Owners haul a pool cleaner in by its cable. This part stops that pull before it reaches the plug inside.

Datum: the cable's axis, which is level here, at the line between two posts; mm.

1. The cable is 7.5 thick with a soft foamed jacket.
2. The posts stand 9 to either side. Their tops are 3.6 above the axis, 7.6 across, with holes for 3.5 thread-forming screws.
3. Under the cable, a ridge on the chassis rises to 3.1 below the axis.
4. A collar moulded on the cable, 13 across and 10 long, has its outer face 4.2 inboard of the posts' line.
5. The pull is 100 N outward along the cable.
6. The cable is laid in from above, and the part is fitted after it.
7. It stays wet with pool water. Make 40,000 a year.

A foamed jacket can't be squeezed hard enough to hold 100 N for years, so the collar takes the pull and the clamp only has to stand in its way.

It is a small bridge, 8.4 mm wide and 4.5 mm thick, across the two posts. Its inboard edge lies exactly at the collar's face and overlaps it by 2.9 mm in height. With 100 N in the middle of the 18 mm span, the moment is 450 N mm; over 4.5 x 8.4² / 6 = 53 mm³ that is 8.5 MPa, low for PP-GF30.

A blunt ridge stands 0.5 mm below the underside. With the one on the chassis it leaves 6.2 mm for the 7.5 mm cable, a squeeze of 17%, which helps to keep the cable from sliding and twisting.

Both ends are alike, so it fits either way round. It is injection moulded, with both 4 mm holes on pins.

The model, in CadQuery:

```python
"""Cable clamp. Its underside lies on z = 0, 3.6 above the cable's axis; x runs from post to post, y along the cable. ANCHOR_Z and CLAMP_Z are the heights of that axis and of the underside in the whole cleaner."""

import math
import cadquery as cq

CABLE_D = 7.5
CLAMP_SPAN = 18
ANCHOR_Z = 142
CLAMP_Z, CLAMP_WIDE, CLAMP_THICK, CLAMP_BITE = ANCHOR_Z + 3.6, 8.4, 4.5, 0.65  # a ridge above and one below squeeze the cable by 17%
CLEAR = 4  # for 3.5 thread-forming screws


def tan(angle):
    return math.tan(math.radians(angle))


clamp = cq.Workplane("XY").slot2D(CLAMP_SPAN + CLAMP_WIDE, CLAMP_WIDE).extrude(CLAMP_THICK, taper=2)

# The screw holes widen upward
holes = (
    cq.Workplane("XY")
    .pushPoints([(-CLAMP_SPAN / 2, 0), (CLAMP_SPAN / 2, 0)])
    .circle(CLEAR / 2)
    .extrude(CLAMP_THICK, taper=-2)
)

# The ridge that bites the cable
ridge_z = ANCHOR_Z + CABLE_D / 2 - CLAMP_BITE - CLAMP_Z
draft = 2 * abs(ridge_z) * tan(20)
ridge = (
    cq.Workplane("XY")
    .rect(8.8, 2.2)
    .workplane(offset=ridge_z)
    .rect(8.8 - draft, 2.2 - draft)
    .loft(ruled=True)
)

result = clamp.cut(holes).union(ridge)
```
